Part: the plate that holds one end of a vertical swing post to the head of a glass lifter. One lies near the top of the post and one near its foot, 153 mm apart. Origin at the post's axis.

The post is 50.8 mm round. An upright face plate stands 90.5 mm behind the axis and is 166 mm wide. Two side plates meet the face's far side, 64 to 77 mm either side of the middle. A 25 mm locking pin must drop in at either of two places, 75 mm from the axis and 22.5° either side of straight back. It locks two levers that turn on the post, 0.3 mm clear of the plates' outer faces, so no weld may stand up in their way.

Under an 800 kg pane one plate is pulled and the other pushed with about 36 kN. The locking pin adds up to 53 kN across. We need 80 a year.

The force has to get from a round post into two side plates set wide apart. The deck is therefore a triangle with a round nose: 42 mm radius about the post, widening to the full 166 mm at the face. Its corners cover the side plates, so the push and pull cross the face in line instead of bending it.

It is laser-cut from 12.7 mm S355. Beside the 51.2 mm post hole 16.4 mm remains on each side: 36,000 / (2 × 16.4 × 12.7) = 86 MPa. The hole has 0.2 mm all round for fitting before the weld.

The levers pass over the plate's joints with the post and with the face. The edges drawn are square, so a weld on the outer side would stand up under the levers. Both outer edges must first get a 4 mm bevel, which is filled and dressed flush; the fillets go on the inner side only.

The two 25 mm pin holes keep 32 mm of metal between them. A 53 kN load presses one with 53,000 / (25 × 12.7) = 167 MPa. Welding moves plates, so the laser cuts these holes at 24 mm; they are finished to the 25 mm drawn afterwards and kept free of paint.

The part in build123d (millimetres):

```python
"""Knuckle deck."""

import math
from build123d import *

T10 = 9.53
T13 = 12.7
SLIP = 0.4  # room in a cut hole for what is welded into it
INDEX = 45
BOSS_D = 50.8
FLANGE_T = 2
BOSS_HALF, SIDE_PLAY = 61.5, 0.8
FORK_IN = BOSS_HALF + FLANGE_T + SIDE_PLAY
KNUCKLE_FACE = 135
KING_A = 235
KNUCKLE_HALF = FORK_IN + T13 + 6
INDEX_D = 25
INDEX_R = 75


def polar(r, degrees, about=(0, 0)):
    return about[0] + r * math.cos(math.radians(degrees)), about[1] + r * math.sin(math.radians(degrees))


def bearing_of(a, b):
    return math.degrees(math.atan2(b[1] - a[1], b[0] - a[0]))


INDEX_HOLES = [polar(INDEX_R, s * INDEX / 2 - 90) for s in (1, -1)]


def joined(points):
    """A face from a ring of corners, each one point or the three points of an arc."""
    edges = []
    for here, then in zip(points, points[1:] + points[:1]):
        if len(here) == 3:
            edges.append(Edge.make_three_point_arc(*here))
        if math.dist(here[-1], then[0]) > 1e-6:
            edges.append(Edge.make_line(here[-1], then[0]))
    face = Face(Wire(edges))
    return face if face.normal_at().Z > 0 else -face


def around(*circles):
    """A face drawn tight round circles (x, y, r), anticlockwise; a negative r is a hollow."""
    ways = [bearing_of(a, b) + math.degrees(math.asin((a[2] - b[2]) / math.dist(a[:2], b[:2]))) for a, b in zip(circles, circles[1:] + circles[:1])]
    points = []
    for (x, y, r), coming, going in zip(circles, ways[-1:] + ways, ways):
        sweep = (going - coming) % 360 - 360 * (r < 0)
        points.append([polar(r, coming - 90 + f * sweep, (x, y)) for f in (0, 0.5, 1)] if r else [(x, y)])
    return joined(points)


def holes(d, *places):
    with Locations(*places):
        Circle(d / 2, mode=Mode.SUBTRACT)


back = KNUCKLE_FACE + T10 - KING_A
with BuildPart() as part:
    with BuildSketch():
        add(around((-KNUCKLE_HALF, back, 0), (KNUCKLE_HALF, back, 0), (0, 0, 42)))
        holes(BOSS_D + SLIP, (0, 0))
        holes(INDEX_D, *INDEX_HOLES)
    extrude(amount=T13)

result = part.part
```
